Background: the metal front plate of a desk robot must be fixed to the plastic chassis behind it, with no fastener in sight. Design what joins them. The datum is the plate's centre.

- Plate: 68.6x63.6 mm, corner radius 8.3, 16 g, with a 6 g screen in it.
- Its opening for the screen reaches 20.5 mm from the centre at the farthest point.
- Chassis: flat, 68.2x63.2 mm, with a flex slot that reaches 20.8 mm from the centre, and six open bores of 4.4 mm at (±28, 0) and (±28, ±25.5).
- Two pins, 1.7 mm across, pass through at (±27, 13).
- The gap between the faces is 0.2 mm.
- Nothing may creep into the 0.1 mm seam round the plate.
- Yearly need: 1,500.

A gap of 0.2 mm between two flat faces calls for double-sided PET tape, die-cut on its liners so that it can be placed in one piece.

The outline is 66.6 x 61.6 mm, 1 mm inside the plate's edge, which keeps adhesive away from the seam. One round bore of 42 mm clears both the screen's opening and the flex slot, so the cut needn't follow their shapes. Holes of 3 mm pass the 1.7 mm pins with room for hand placing; the pins locate the plate, not the tape.

About 2,650 mm² of tape remains. It spans the chassis's six bores, which take 91 mm², so about 2,560 mm² grips there. Plate and screen weigh 0.22 N, less than 0.1 kPa on that area.

The model, in CadQuery:

```python
"""Plate tape. Double-sided tape between front plate and carrier."""

import cadquery as cq

WIDTH = 70
HEIGHT = 65
CORNER = 9
RIM = 0.6
SEAM = 0.1
TAPE_T = 0.2
DOWELS = [(-27, 13), (27, 13)]
TAPE_INSET, TAPE_BORE, TAPE_HOLE = 1, 42, 3


def outline(inset):
    """Width, height and corner radius of the body's outline, so far inside it."""
    return WIDTH - 2 * inset, HEIGHT - 2 * inset, CORNER - inset


width, height, corner = outline(RIM + SEAM + TAPE_INSET)

result = (
    cq.Workplane("XY")
    .rect(width, height)
    .extrude(TAPE_T)
    .edges("|Z")
    .fillet(corner)
    .cut(cq.Workplane("XY").circle(TAPE_BORE / 2).extrude(TAPE_T))
    .cut(cq.Workplane("XY").pushPoints(DOWELS).circle(TAPE_HOLE / 2).extrude(TAPE_T))
)
```
